Back half of a toy robot's barrel body, between two wheels. Datum: middle of the axle; x right, y back, z up; mm.

- Front shell: meets it at y −5, where the outline is an 88 circle cut flat at z 37.6; 96.8 wide. Its four screw bosses, at x ±41, z ±29.5, end at y 7.5 above and y 5.9 below.
- Gear cases: 62 spigots on the axle pass through both ends; their feet bear at x ±40, z ±21, y 21. A key on each spigot points back, 6 wide at radius 33.
- Battery door: takes the belly within x ±35.9, back to 127° from the top.
- Crest: lies on the deck, which falls 8° behind the seam; fixed on the centreline 6 and 17 behind it, and at the back at z 15.8.
- Speaker: 28 across, at x −23.6, 17.5 behind the seam.
- Microphone: at x 21.3, y −6.
- Battery box: its top, at z −24, is held down; its two lugs, 1.6 thick, are clamped between the shells' lower screw bosses, from y 5.9 to 7.5.
- Switch knob: 5 x 4, travel 2 along x, at x 21, z 15.4.
- Loads: 110 N on the deck; 70 N up on the crest's tail, at y 60.5, z 8.2; 0.8 m falls.
- 300,000 a year.

The shell must hold both drives, let sound out and take a child's push. I mould it in ABS with 2 mm walls, opening along y.

The deck's holes point upward, across that direction, so one slide forms them all: seven speaker slots of 1.6 x 15, a 3 mm microphone hole and the crest's two screw holes. Two low rails keep the speaker's cone off the deck. Six of the slots lie over the cone; the outermost, at x −37.9, lies beyond the rail and the speaker's edge and passes little sound. It must go: SLOTS becomes 6, and the others stay, since one pitch further in the crest would cover a slot.

The microphone lies 1 mm ahead of the seam. A round tongue carries its hole, so the joint doesn't cut through it.

A lip 1.3 long and 0.9 thick enters the front shell and lines the halves up. Four screws close them from behind, their heads sunk in wells. Two ribs hold the battery box down. Four more bosses meet the gear cases' feet at y 21, each tied by a rib to the screw well beside it.

The switch window is 8 x 5, which leaves the knob 0.5 at each end of its travel. The 110 N push on the slotted deck is to be tested. So are the 70 N pull on the crest's tail, which this shell takes at the crest's three screws, and the falls.

The part in FreeCAD (millimetres):

```python
"""Rear shell."""

import FreeCAD as App
import Part
from FreeCAD import Vector
from math import cos, radians, sin, tan

WALL, THIN, DRAFT, PLAY = 2, 1.6, 0.6, 0.1
SHUT = 3.5  # the lean of faces on which a mould's halves shut
PILOT = 2.15  # of a thread-forming screw, at the mouth
CLEAR = 2.9
BOSS = 5
WELL_D = 5.5
BODY_R, BODY_X = 44, 48.4
EDGE_X, EDGE_R = 46, 42.4  # bevel at each end
SEAM_Y, DECK_Z, DECK_FALL, DECK_BLEND = -5, 37.6, 8, 10
BELLY = 0.4  # flat along the bottom seam
LIP_L, LIP_T, LIP_SHORT = 1.3, 0.9, 3.5
SHELL_SCREWS = [(x, z) for x in (-41, 41) for z in (29.5, -29.5)]
JOINT_Y, WELL_Y = 7.5, 24.6  # where their bosses meet and their heads bear
LUG_X = 40
LUG_Z = 21
LUG_Y = 19
LUG_T = 2
SLOTS, SLOT_X, SLOT_PITCH, SLOT_W, SLOT_Y, SLOT_L = 7, -16.9, 3.5, 1.6, 12.5, 15
MIC_X, MIC_Y, MIC_HOLE, TONGUE_R = 21.3, -6, 3, 7
DOOR_X, DOOR_ANGLE = 35.4, 127
SHELF_Z = -24
CREST_PLAN = [(11, -24.6), (14.2, 12), (11, 58)]  # half widths at the foot
CREST_SCREWS = (6, 17)
TAIL_SCREW_Z = -15.5
TAIL_SEAT_Y = 44.7
SPEAKER_AT = (-23.6, 17.5)
RAIL_H = 1
CASE_X = 44.1
CASE_R = 33
SPIGOT_R = 31
BOARD_Z = 12
BOARD_T = 1.2
SWITCH_AT, SWITCH_MID, SWITCH_TRAVEL = (21, 32), 2.2, 2
KNOB = (5, 4)
SIDES = (-1, 1)
PLAN = App.Placement()
FRONT = App.Placement(Vector(), App.Rotation(Vector(1, 0, 0), 90))  # FRONT's normal points out of the face
SIDE = App.Placement(Vector(), App.Rotation(Vector(1, 1, 1), 120))
DECK = App.Placement(Vector(0, SEAM_Y, DECK_Z), App.Rotation(Vector(1, 0, 0), -DECK_FALL))
SLOPE, SHUT_SLOPE = tan(radians(DRAFT)), tan(radians(SHUT))


def outline(points):
    """A face through points."""
    return Part.Face(Part.makePolygon([*points, points[0]]))


def both(half):
    """The corners of a right half and of its mirror image."""
    return [*half, *[(-x, y) for x, y in half if x][::-1]]


def oblong(x0, x1, y0, y1):
    return [(x0, y0), (x1, y0), (x1, y1), (x0, y1)]


def grown(corners, by):
    """The corners of a convex outline whose sides are moved outward."""
    points = [Vector(x, y, 0) for x, y in corners]
    moved = []
    for i, p in enumerate(points):
        u = (p - points[i - 1]).normalize()
        v = (points[(i + 1) % len(points)] - p).normalize()
        q = p + (u - v) * (by / u.cross(v).Length)
        moved.append((q.x, q.y))
    return moved


def polar(r, angle):
    return r * cos(radians(angle)), r * sin(radians(angle))


def on_barrel(r, angle):
    return -r * sin(radians(angle)), r * cos(radians(angle))


def prism(plane, corners, start, end, draft=0, r=0):
    """An outline, extruded along the plane's normal from start to end, narrowing by draft or with corners of radius r."""
    if draft:
        tip = grown(corners, -abs(end - start) * tan(radians(draft)))
        a = [Vector(x, y, start) for x, y in corners]
        b = [Vector(x, y, end) for x, y in tip]
        sides = [[a[i - 1], a[i], b[i], b[i - 1]] for i in range(len(a))]
        solid = Part.makeSolid(Part.makeShell([outline(points) for points in (a, b, *sides)]))
    else:
        if r:
            corners = grown(corners, -r)
        face = outline([Vector(x, y, start) for x, y in corners])
        if r:
            face = face.makeOffset2D(r)
        solid = face.extrude(Vector(0, 0, end - start))
    return solid.transformed(plane.toMatrix())


def post(plane, at, d, start, end, draft=0):
    """A boss or hole of diameter d at start, narrowing by draft toward end (widening, if negative)."""
    h = abs(end - start)
    r0, r1 = d / 2, d / 2 - h * tan(radians(draft))
    if (end < start) == (at[0] > 0):  # the seam line then faces outward, into the ribs
        start, end, r0, r1 = end, start, r1, r0
    foot, way = Vector(at[0], at[1], start), Vector(0, 0, 1 if end > start else -1)
    solid = Part.makeCone(r0, r1, h, foot, way) if draft else Part.makeCylinder(r0, h, foot, way)
    return solid.transformed(plane.toMatrix())


def pilot(plane, at, start, end):
    """The pilot hole of a thread-forming screw, with its lead-in."""
    lead = 0.4 if end > start else -0.4
    return post(plane, at, PILOT, start, end, DRAFT).fuse(post(plane, at, PILOT + 0.6, start, start + lead, 45))


def barrel_section(inset, length):
    """The barrel seen along the axle: a circle under a deck that falls both ways from the seam."""
    r, top, far = BODY_R - inset, DECK_Z - inset, 50
    corners = [(SEAM_Y - far, top - far * SLOPE), (SEAM_Y, top), (SEAM_Y + far + 5, top - (far + 5) * tan(radians(DECK_FALL))),
               (SEAM_Y + far + 5, BELLY - r + (far + 5) * SLOPE), (SEAM_Y, BELLY - r), (SEAM_Y - far, BELLY - r + far * SLOPE)]
    round_bar = Part.makeCylinder(r, 2 * length, Vector(-length, 0, 0), Vector(1, 0, 0))
    bar = round_bar.common(prism(SIDE, corners, -length, length))
    corner = Vector(0, r * 0.66, r * 0.74)
    edge = min(bar.Edges, key=lambda e: e.CenterOfMass.distanceToPoint(corner))
    return bar.makeFillet(DECK_BLEND - inset, [edge])


def barrel(inset=0):
    """The body's outer shape, or what lies so far inside it."""
    half, far = BODY_X - inset, 55
    x0, r0, x1, r1 = EDGE_X - 0.3 * inset, BODY_R - inset, half, EDGE_R - 0.55 * inset
    shape = barrel_section(inset, far)
    plan = both([(half - far * SLOPE, SEAM_Y - far), (half, SEAM_Y), (half - far * SLOPE, SEAM_Y + far)])
    shape = shape.common(prism(PLAN, plan, -far, far))
    bevel = (r0 - r1) / (x1 - x0)
    narrow, wide, length = r1 - bevel, r1 + (x1 + far) * bevel, x1 + 1 + far
    shape = shape.common(Part.makeCone(wide, narrow, length, Vector(-far, 0, 0), Vector(1, 0, 0)))
    return shape.common(Part.makeCone(narrow, wide, length, Vector(-x1 - 1, 0, 0), Vector(1, 0, 0)))


def ahead_of_seam():
    return prism(FRONT, oblong(-70, 70, -70, 70), -SEAM_Y, 80)


def door_sector(inset):
    """The door's front and rear edges lie along radii."""
    y, z = on_barrel(60, DOOR_ANGLE)
    drop = inset / sin(radians(DOOR_ANGLE))
    return prism(SIDE, both([(0, -drop), (-y, z - drop), (-y, -60)]), -50, 50)


def door_zone(inset=0):
    """What the battery door takes out of the belly."""
    plan = both([(DOOR_X - inset, SEAM_Y - 40), (DOOR_X - inset + 45 * SLOPE, SEAM_Y), (DOOR_X - inset, SEAM_Y + 45)])
    return prism(PLAN, plan, -50, -10, 1).common(door_sector(inset))


def spigot_key(play=0):
    return grown([(SPIGOT_R - 1, -5), (CASE_R, -3), (CASE_R, 3), (SPIGOT_R - 1, 5)], play)


def gearbox_openings(flare_y):
    """The round openings in the ends; the rear shell's part of each flares toward the seam."""
    r = SPIGOT_R + PLAY
    y, z = polar(r + 0.02, 90 - SHUT)
    mouth = z + (y - flare_y) * SHUT_SLOPE
    flare = [(flare_y, -mouth), (y, -z), (6, 0), (y, z), (flare_y, mouth)]
    openings = []
    for side in SIDES:
        a, b = side * (CASE_X - 0.05), side * (BODY_X + 3)
        key = prism(SIDE, spigot_key(PLAY), side * CASE_X, b)
        openings.append(post(SIDE, (0, 0), 2 * r, a, b).multiFuse([prism(SIDE, flare, a, b), key]))
    return openings


def seam_face(inset):
    """The barrel's section at the seam."""
    rear = barrel(inset).cut(ahead_of_seam())
    return min(rear.Faces, key=lambda f: f.CenterOfMass.y)


def lip():
    """The rear shell's lip, which enters the front shell. It stops short of door, crest and microphone, where the wall stays whole."""
    ring = seam_face(WALL - LIP_T).cut(seam_face(WALL)).Faces[0]
    door, crest, microphone = (x + LIP_SHORT for x in (DOOR_X, CREST_PLAN[1][0], MIC_X + TONGUE_R))
    gaps = [prism(FRONT, gap, 0, 10) for gap in (oblong(-door, door, -50, -30), oblong(-crest, microphone, 30, 50))]
    return ring.extrude(Vector(0, -LIP_L, 0)).cut(gaps)


def tongue():
    """The seam bows round the microphone's hole."""
    return post(PLAN, (MIC_X, SEAM_Y + 1), 2 * (TONGUE_R + 0.6), DECK_Z - WALL - 1, DECK_Z + 1)


def box_stops():
    """Two ribs in a shell that hold the battery box down."""
    return [prism(FRONT, oblong(x - 0.8, x + 0.8, SHELF_Z + 1.5 * PLAY, SHELF_Z + 4), -39, -32.4, 1) for x in (-15, 15)]


def rear_wells():
    return [post(FRONT, at, WELL_D, -WELL_Y, -45, -DRAFT).fuse(post(FRONT, at, CLEAR, -JOINT_Y, -WELL_Y, -DRAFT)) for at in SHELL_SCREWS]


def deck_holes():
    """Speaker slots, microphone hole and the crest's screw holes, all formed by one slide."""
    holes = []
    for k in range(SLOTS):
        x = SLOT_X - k * SLOT_PITCH
        slot = oblong(x - SLOT_W / 2, x + SLOT_W / 2, SLOT_Y - SLOT_L / 2, SLOT_Y + SLOT_L / 2)
        holes.append(prism(PLAN, slot, 30.5, 40, r=0.6))
    holes += [post(PLAN, (0, DECK.multVec(Vector(0, y, -1)).y), CLEAR + 0.3, 31, 40) for y in CREST_SCREWS]
    return [*holes, post(PLAN, (MIC_X, MIC_Y), MIC_HOLE, 34, 40)]


def switch_window():
    x, z, w, h = SWITCH_AT[0], BOARD_Z + BOARD_T + SWITCH_MID, (KNOB[0] + SWITCH_TRAVEL) / 2 + 0.5, KNOB[1] / 2 + 0.5
    return prism(FRONT, oblong(x - w, x + w, z - h, z + h), -35, -46, r=1)


def belly_lean():
    """The rear shell's flat leans, since its mould shuts on it across the door's opening."""
    z, far = BELLY - BODY_R, 25
    return prism(SIDE, [(SEAM_Y, z), (SEAM_Y + far, z + far * SHUT_SLOPE), (SEAM_Y + far, z - 5), (SEAM_Y, z - 5)], -50, 50)


GEARBOX_SCREWS = [(side * LUG_X, way * LUG_Z) for side in SIDES for way in SIDES]

under_deck = prism(DECK, oblong(-50, 50, -20, 40), -WALL, -10)
tail_screw = (0, DECK.multVec(Vector(0, TAIL_SEAT_Y + 2, TAIL_SCREW_Z)).z)
tail_seat = post(FRONT, tail_screw, BOSS + 1, -35, -44, -DRAFT).common(prism(DECK, oblong(-5, 5, TAIL_SEAT_Y, 60), -30, 0))

body = barrel()
shell = body.cut(barrel(WALL)).cut(ahead_of_seam()).cut(belly_lean())
added = [lip(), tongue().common(body).common(ahead_of_seam()).cut(under_deck)]
rooted = [*box_stops(), tail_seat]  # these end within the wall
holes = [*rear_wells(), *deck_holes(), post(FRONT, tail_screw, CLEAR + 0.4, -35, -45, DRAFT)]
for x, z in SHELL_SCREWS:
    added.append(post(FRONT, (x, z), BOSS + 0.2, -JOINT_Y, -WELL_Y, -DRAFT))
    rooted.append(post(FRONT, (x, z), WELL_D + 2.8, THIN - WELL_Y, -40, -DRAFT))
    web = prism(FRONT, oblong(x - 7, x + 7, z - 2.5, z + 2.5), -40, THIN - WELL_Y, DRAFT)
    rooted.append(web.common(prism(SIDE, oblong(0, 50, -50, 50), x, 1.2 * x)))
for x, z in GEARBOX_SCREWS:  # each boss is tied to the well beside it
    rooted.append(post(FRONT, (x, z), BOSS, -LUG_Y - LUG_T, -40, -DRAFT))
    rooted.append(prism(FRONT, oblong(x - 0.7, x + 0.7, *sorted((z, 1.3 * z))), -40, THIN - WELL_Y - 0.5, DRAFT))
    holes.append(pilot(FRONT, (x, z), -LUG_Y - LUG_T, -34))
for x in (SPEAKER_AT[0] - 12.2, SPEAKER_AT[0] + 12.2):  # rails that keep the speaker's cone off the deck
    rooted.append(prism(DECK, [(x - 0.6, 6), (x + 0.6, 6), (x + 1, 40), (x - 1, 40)], 0.5 - WALL, -WALL - RAIL_H))

mid_wall = barrel(1)
shell = shell.multiFuse(added + [solid.common(mid_wall) for solid in rooted])
shell = shell.cut(holes)
shell = shell.cut([door_zone(-PLAY), switch_window(), *gearbox_openings(SEAM_Y - 2)])

result = shell.removeSplitter()
Part.show(result)
```
